Pupils swap the battery of a classroom drone by hand. This part is the hood that encloses its pouch cell. Sizes are in mm from the pack's underside and its front face.

- It is closed from below by a plate 1 thick and 58.3 long.
- On the plate lies the cell, 29 wide, 50 long and 7.5 thick, starting 7.0 behind the front.
- A protection board, 28.6 wide, 1 thick and 7.5 high, stands 3.8 behind the front. It carries a socket 10 wide and 7 high that reaches the front face.
- Contact blades push and pull on that socket at every swap, and the board must not move.
- The pack slides front first into an opening 32.4 wide and 10.4 high, with 1.5 more height over the middle 24.
- Fingers must find a hold at the rear.
- The cell must be out of reach, and a fault in it must not set the hood alight.
- 3,000 a year.

The cell must be out of reach, so the hood has no opening except the notch for the socket. Flame-retardant ABS goes out by itself after a small flame and can be glued to the plate. Its rating holds only down to the thickness tested, which for many ABS grades is 1.5 mm, so the grade must be rated V-0 at 0.9 mm or less; if no ABS is, a PC-ABS that is must take its place. Even then a burning pouch can set the hood alight, so this need stays open until packs have been tested with a failing cell.

Outside it is 32 mm wide, and its top is 10.2 mm above the pack's underside, which fits the opening with little play. Walls and roof are 0.9 mm. That leaves 0.8 mm between cell and roof, so the roof doesn't press on the pouch. The top edge has a 0.6 mm chamfer that leads the pack in.

Two pairs of ribs hang from the roof and take the protection board's ends in gaps that widen with the draft, from 1.1 mm at the roof to 1.3 mm at the rim. Bare gaps would leave the board 0.1 mm of play at its top and 0.3 mm at its foot, which would bend the cell's tabs at every swap. So a bead of thick epoxy is laid along the whole of each gap just before the hood is put on. It fixes the board from top to foot, so that the ribs carry the contact forces into the hood and keep them off the tabs. The pack must not be plugged in until the epoxy has set. A ridge 14 mm wide and 0.6 mm high gives the thumbnail a hold, within the extra height in the middle.

It is injection moulded and parted at the rim. One core forms the whole inside and shuts off in the notch.

CAD program (FreeCAD, mm):

```python
"""Battery case. The pack's front face is y = -20, and its rear is toward +y."""

import FreeCAD as App
import Part
from FreeCAD import Vector
from math import radians, tan

DRAFT = 0.6  # upright walls and ribs lean so that they leave the mould
SHUT = 4  # draft where one mould half shuts on the other
WEB = 1.1
SIDES = (-1, 1)
PACK_W = 32
PACK_H = 10.2
PACK_FRONT = -20
PACK_REAR = 38.3
PACK_WALL = 0.9
PACK_FLOOR = 1
PACK_LEAD = 0.6
PACK_GRIP = (14, 1.1, 0.6)
PROTECTION = (28.6, 1, 7.5)
PACK_SOCKET = (10, 3.8, 7)
PROTECTION_Y = PACK_FRONT + PACK_SOCKET[1]


def prism(points, along):
    return Part.Face(Part.makePolygon(points + points[:1])).extrude(along)


def drafted_pack(z, to, inset=0):
    """The pack's rounded plan as a prism that is widest at z and narrows up toward to."""
    corner = 1.5
    x = PACK_W / 2 - corner
    front, rear = PACK_FRONT + corner, PACK_REAR - corner
    wide = corner - inset
    narrow = wide - (to - z) * tan(radians(DRAFT))
    across = prism(
        [
            Vector(-x - wide, front, z),
            Vector(x + wide, front, z),
            Vector(x + narrow, front, to),
            Vector(-x - narrow, front, to),
        ],
        Vector(0, rear - front, 0),
    )
    along = prism(
        [
            Vector(-x, front - wide, z),
            Vector(-x, rear + wide, z),
            Vector(-x, rear + narrow, to),
            Vector(-x, front - narrow, to),
        ],
        Vector(2 * x, 0, 0),
    )
    # the rounded corners are quarter cones
    corners = []
    for i, (cx, cy) in enumerate([(x, rear), (-x, rear), (-x, front), (x, front)]):
        cone = Part.makeCone(wide, narrow, to - z, Vector(cx, cy, z), Vector(0, 0, 1), 90)
        cone.rotate(Vector(cx, cy, z), Vector(0, 0, 1), 90 * i)
        corners.append(cone)
    return across.multiFuse([along] + corners).removeSplitter()


def notch(width, z, to, y, reach):
    """An opening with shut-off draft, widest at z, from y toward the front."""
    narrow = width - 2 * abs(to - z) * tan(radians(SHUT))
    return prism(
        [
            Vector(-width / 2, y, z),
            Vector(width / 2, y, z),
            Vector(narrow / 2, y, to),
            Vector(-narrow / 2, y, to),
        ],
        Vector(0, -reach, 0),
    )


def socket_notch(reach=2):
    return notch(PACK_SOCKET[0] + 1.2, PACK_FLOOR, PACK_FLOOR + PACK_SOCKET[2] + 0.1, PACK_FRONT + PACK_WALL + 0.4, reach)


def rectangle(x, y, z, length, width):
    """A rectangular wire centred on x, y."""
    a, b = length / 2, width / 2
    return Part.makePolygon([
        Vector(x - a, y - b, z),
        Vector(x + a, y - b, z),
        Vector(x + a, y + b, z),
        Vector(x - a, y + b, z),
        Vector(x - a, y - b, z),
    ])


def make_battery_case():
    # The hood, without any opening over the pouch; the pack's underside is z = 0
    roof = PACK_H - PACK_WALL
    case = drafted_pack(PACK_FLOOR, PACK_H)
    case = case.makeChamfer(PACK_LEAD, [e for e in case.Edges if abs(e.CenterOfMass.z - PACK_H) < 1e-3])
    case = case.cut(drafted_pack(PACK_FLOOR, roof, PACK_WALL))
    case = case.makeFillet(0.4, [e for e in case.Edges if abs(e.CenterOfMass.z - roof) < 1e-3])
    case = case.cut(socket_notch())

    # two pairs of ribs, with epoxy in their gaps, hold the protection board's ends, and take the blades' push and pull
    top = roof + 0.1
    lean = 2 * (top - PACK_FLOOR) * tan(radians(DRAFT))
    ribs = []
    for s in SIDES:
        x = s * (PROTECTION[0] / 2 - 0.1)
        for t in SIDES:
            y = PROTECTION_Y + PROTECTION[1] / 2 + t * (PROTECTION[1] + WEB + 0.1) / 2
            ribs.append(Part.makeLoft([
                rectangle(x, y, top, 2.6, WEB),
                rectangle(x, y, PACK_FLOOR, 2.6 - lean, WEB - lean),
            ], True, True))
    case = case.multiFuse(ribs).removeSplitter()

    # a ridge for the thumbnail
    ridge = Part.makeBox(*PACK_GRIP, Vector(-PACK_GRIP[0] / 2, PACK_REAR - PACK_LEAD - 0.2 - PACK_GRIP[1], PACK_H))
    return case.fuse(ridge).removeSplitter()


result = make_battery_case()
Part.show(result)
```
